Job: the fixed vertical rail on which a flowmeter's 4.4 kg float slides. Zero is the inner face of the lower guide wheel.

- Guide wheels: 12 mm thick, each with a 12 mm hole. The upper wheel's inner face is nominally at 476 mm, but welding the body can shift it by a millimetre or so.
- The rod is fixed in the lower wheel. The upper wheel must lift off for service.
- Float bushes: 16 mm bore, running from 162 to 451 mm.
- A stop ring with a 16 mm bore is fixed with its top at 137 mm. Rubber buffers with 15.5 mm bores grip the rod.
- Nothing may project more than 3 mm past the wheels' outer faces.

A falling float loads the stop with up to 3.3 kN, which goes down into the lower wheel. The liquid is corrosive, at up to 100 °C. Make 2,000 a year.

Ground 316 rod of 5/8 inch, 15.88 mm, can be used as bought. It gives the bushes 0.12 mm of play and stretches the buffers enough to hold them. Only the ends need turning.

Each end is a pin of 11.95 mm for the wheels' 12 mm holes. The lower pin is 12 mm long, so the rod's shoulder stands on the wheel and carries the blow, not the joint. The shoulder bears on about 85 mm²: 3,300 / 85 = 39 MPa.

The upper pin is 14 mm long, and the body stops 2 mm short of the upper wheel. An error in the welded length then changes only this gap, and the rod is never squeezed between the wheels. The wheel simply lifts off.

Overall length is 500 mm, nominally flush with both wheels' outer faces. The pin ends and the upper shoulder have 1 mm chamfers, so buffer, float and wheel go on easily.

CAD program (CadQuery, mm):

```python
"""Guide rod. z = 0 is its lower end, at the lower wheel's outer face; the job's zero, that wheel's inner face, is at z = 12."""

import cadquery as cq

LENGTH = 514
RECESS_DEPTH = 19
EDGE = 1
ROD_D, PIN_D, ROD_PLAY = 15.88, 11.95, 2  # 5/8 inch ground rod; its upper pin has room for the body's length to stray
GUIDE_T = 12
LOWER_GUIDE_Z = RECESS_DEPTH - GUIDE_T
ROD_L = LENGTH - 2 * LOWER_GUIDE_Z

pins = (
    cq.Workplane("XY")
    .circle(PIN_D / 2)
    .extrude(ROD_L)
    .faces("<Z or >Z")
    .edges()
    .chamfer(EDGE)
)
body = (
    cq.Workplane("XY", origin=(0, 0, GUIDE_T))
    .circle(ROD_D / 2)
    .extrude(ROD_L - 2 * GUIDE_T - ROD_PLAY)
    .faces(">Z")
    .edges()
    .chamfer(EDGE)
)

result = pins.union(body)
```
